Cover for the wheel centre of a field robot. It keeps soil off the wheel screws and the tyre's valve, and is prised off by hand to reach them.

Distances are outward from the hub's pilot face, on the wheel's axis.
- The hub's boss is 28 mm across and 10.5 long, with a groove 26.2 across and 3.3 wide right against the pilot face.
- The axle's end screw and washer, 21 across, reach 18.9.
- The valve, 6.4 thick, stands 34 mm off the axis and reaches 29.5.
- The rim's lip, 126 mm across inside, ends at 29. The cap should cover that opening without touching the lip.
- The tyre bulges to 39; nothing may stand beyond it.
- A flat disc of 96 mm is bonded on the outside.
- Mud, sun, jolts and frequent removal. 160 a year.

With 160 a year, a mould with undercuts would cost more than it saves. Printed PA12 needs none, and it is tough enough for snap fingers.

The cap is a disc 126 mm across and 2.5 mm thick with a skirt 4.5 mm deep. Its outer face lies 34.5 mm from the pilot face. That leaves 2.5 mm over the valve, 1 mm between skirt and rim lip, and keeps the cap inside the tyre's bulge even with the disc on.

A central tube reaches back over the boss and stands on the pilot face. Its last 20 mm are slit into six fingers, 2 mm thick, with barbs that drop into the groove. To pass the boss each must spring 0.7 mm. As a flat strip 18 mm long it strains 3 × 2 × 0.7 / (2 × 18²) = 0.65 %; its curve nearly doubles that. The finger's inner edges, along the slits, lie 1.86 mm from its neutral axis instead of 1 mm, and strain 3 × 1.86 × 0.7 / 18² = 1.2 %. PA12 still bears that often.

The barbs lead in at about 30 degrees and let go at 45, so the cap goes on more easily than it comes off.

The model, in build123d:

```python
"""Hub cap. Is prised off to free the valve and the axle's end screw. The origin is its outer face."""

from build123d import *

LOW = (Align.CENTER, Align.CENTER, Align.MIN)
RIM_T = 1.5
HUB_BOSS_D = 28
CAP_D = 126
CAP_W = 38
CAP_T = 2.5
CAP_SKIRT = 4.5
HUB_PILOT_L, CAP_GROOVE = 5, (26.2, 3.3)  # the groove lies against the pilot's face
FINGERS, FINGER_L, FINGER_T, FINGER_GAP, BARB = 6, 20, 2, 2.5, 0.7  # on with about 40 N, off with 70


def rod(d, z0, z1, at=(0, 0), mode=Mode.ADD):
    with Locations((*at, min(z0, z1))):
        Cylinder(d / 2, abs(z1 - z0), align=LOW, mode=mode)


def outline(plane, *corners):
    with BuildSketch(plane) as sketch:
        with BuildLine():
            Polyline(*corners, close=True)
        make_face()
    return sketch.sketch


def turned(*profile):
    """Adds a solid of revolution about z from (radius, z) corners."""
    revolve(outline(Plane.XZ, *profile), Axis.Z)


seat, boss = HUB_PILOT_L - RIM_T - CAP_W, HUB_BOSS_D / 2
bore, catch = boss + 0.15, seat + CAP_GROOVE[1]
with BuildPart() as cap:
    rod(CAP_D, -CAP_SKIRT, 0)
    fillet(cap.edges().filter_by(GeomType.CIRCLE).sort_by(Axis.Z)[-1], 2)
    rod(CAP_D - 2 * CAP_T, -CAP_SKIRT, -CAP_T, mode=Mode.SUBTRACT)
    # fingers whose barbs lead in at 30 degrees and let go at 45
    turned((bore + FINGER_T, -CAP_T), (bore + FINGER_T, seat), (boss + 0.4, seat), (boss - BARB, seat + 2), (boss - BARB, catch - BARB), (bore, catch + bore - boss), (bore, -CAP_T))
    with BuildSketch(Plane.XY.offset(seat)):
        with PolarLocations(bore, FINGERS):
            Rectangle(4 * FINGER_T, FINGER_GAP)
    extrude(amount=FINGER_L, mode=Mode.SUBTRACT)

result = cap.part
```
